- Closes the end of a pool cleaner's head where two tubes leave it, and ties head and tubes together.
- Datum: z = 0 on the tubes' middle line, at the collar's lower edge; z runs up the tubes.
- Head end: an oval of 88 x 57.2 mm at z = 0, each half-axis shrinking 1 mm in 9; it stops at z = 8 mm.
- Tubes: 32 mm outside, centres 25.5 mm either side of the line, on the oval's long axis. The collar comes down over them.
- A weight-box lid hooks two toes under the lower edge on one side.
- Air must not stay trapped inside, and water must drain out. In work the tubes stand at 44° to the floor, one above the other.
- Chlorinated water and full sun; visible part.
- Volume: 20,000 a year.

The collar slides down the tubes and is bonded to them and to the head, so it is one cap, injection moulded in ASA for the sun. It is 24 mm long with a 2.2 mm skirt and a 2.5 mm roof. Inside, it follows the head's taper with 0.1 mm for cement, so it centres itself as it goes home. A thin cross rib stops on the head's end at z = 8 mm and sets the height of the lower edge, which the lid's toes depend on.

The tube holes are 32.2 mm with a small countersink. Round each hole, three notches 3 mm wide, one at its inner side and two on its flanks, let the space above the head flood and drain. Without the notches the cemented holes would hold air, and air would have to be offset with ballast. With the inner notches alone, at the working lean, air would stay beside the upper tube, up to 23 mm above its notch, and water would stay below the lower notch. Hence the four on the flanks, at x = ±30 and y = ±16.5 mm. The two inner notches also run on to x = ±1.5 mm, close to the rib, which otherwise holds back another 1 ml of air on its lower side. Together they leave under 1 ml of air, and the last water runs out when the tubes are tipped down. Four shallow flutes run along the flanks.

CAD program (build123d, mm):

```python
"""Collar."""

from functools import cache
from build123d import *

WALL = 2.5
DRAFT = 0.6
GLUE_GAP = 0.1
TUBE_D = 32
TUBE_OFFSET = 25.5
TUBE_PLACES = [(-TUBE_OFFSET, 0), (TUBE_OFFSET, 0)]
SOCKET_R = TUBE_D / 2 + GLUE_GAP
VENT_D, VENT_AT, VENT_END = 3, 8.4, 1.5  # a notch beside each tube, run on toward the rib, to flood and drain the collar
FLANK_VENT_X, FLANK_VENT_Y = 30, 16.5  # four more let out the air beside the upper tube when the tubes lean
KNEE, WAIST, COLLAR_START, HEAD_END = 26, 110, 144, 152
BARREL = [(-50, -28, 57.5, 35), (KNEE, 0, 57.5, 30.5), (WAIST, 0, 44.4, 29), (COLLAR_START, 0, 44, 28.6), (HEAD_END + 1, 0, 43, 27.6)]
OVAL = [(1, 0), (1, 1), (0.55, 1.1), (-0.55, 1.1), (-1, 1), (-1, 0)]  # control points of half a full oval
HEAD_DEPTH = 60  # well outside the collar's flank
COLLAR_LENGTH, COLLAR_WALL = 24, 2.2
CREASE_AT, CREASE_R, CREASE_DEPTH = 28.5, 3, 0.5
RIB_T = 1.3


def oval(at, middle, height, width, half=False):
    """A full oval across the tubes, or its right half."""
    sides = [Edge.make_bezier(*[(way * height * u - middle, -way * width * v, at) for u, v in OVAL]) for way in (1, -1)]
    return Face(Wire([sides[0], Edge.make_line(sides[0] @ 1, sides[0] @ 0) if half else sides[1]]))


def collar_cone(outset, start, end):
    """The head's tapered end carried on, and grown by outset; z = 0 at the collar's lower edge."""
    (_, _, height, width), (last, _, last_height, _) = BARREL[-2:]
    taper = (height - last_height) / (last - COLLAR_START)
    with BuildPart() as cone:
        loft([oval(z, 0, height + outset - taper * z, width + outset - taper * z) for z in (start, end)], ruled=True)
    return cone.part


@cache
def collar_crease():
    """A shallow flute along the collar's flank."""
    guide = collar_cone(GLUE_GAP + COLLAR_WALL + CREASE_R - CREASE_DEPTH, -2, COLLAR_LENGTH + 2)
    start, end = (guide.find_intersection_points(Axis((CREASE_AT, -HEAD_DEPTH, z), (0, 1, 0)))[0][0] for z in (-1, COLLAR_LENGTH + 1))
    return Solid.make_cylinder(CREASE_R, (end - start).length, Plane(origin=start, z_dir=end - start))


def vents(z):
    """The six notches in a wall that lies on z: two between the tubes, and four on the tubes' flanks."""
    outer = VENT_AT + VENT_D / 2
    with BuildPart() as notches:
        with BuildSketch(Plane.XY.offset(z)):
            with Locations([(side * (VENT_END + outer) / 2, 0) for side in (-1, 1)]):
                SlotOverall(outer - VENT_END, VENT_D)
            with GridLocations(2 * FLANK_VENT_X, 2 * FLANK_VENT_Y, 2, 2):
                Circle(VENT_D / 2)
        extrude(amount=WALL)
    return notches.part


@cache
def make_collar():
    roof, stop = COLLAR_LENGTH - WALL, HEAD_END - COLLAR_START
    with BuildPart() as room:
        add(collar_cone(GLUE_GAP, 0, roof))
        fillet(room.edges().group_by(Axis.Z)[-1], 0.8)
        # A cross rib stops on the head's end
        with BuildSketch(Plane.XY.offset(stop)):
            Rectangle(RIB_T, 80)
        extrude(amount=COLLAR_LENGTH, taper=-DRAFT, mode=Mode.SUBTRACT)
    with BuildPart() as collar:
        add(collar_cone(GLUE_GAP + COLLAR_WALL, 0, COLLAR_LENGTH))
        fillet(collar.edges().group_by(Axis.Z)[-1], 0.8)
        add(room.part, mode=Mode.SUBTRACT)
        with Locations([(x, y, COLLAR_LENGTH) for x, y in TUBE_PLACES]):
            CounterSinkHole(SOCKET_R, SOCKET_R + 0.3, 2 * WALL, 90)
        add(vents(roof), mode=Mode.SUBTRACT)
        with PolarLocations(0, 2):
            add([collar_crease(), collar_crease().mirror(Plane.XZ)], mode=Mode.SUBTRACT)
    return collar.part


result = make_collar()
```
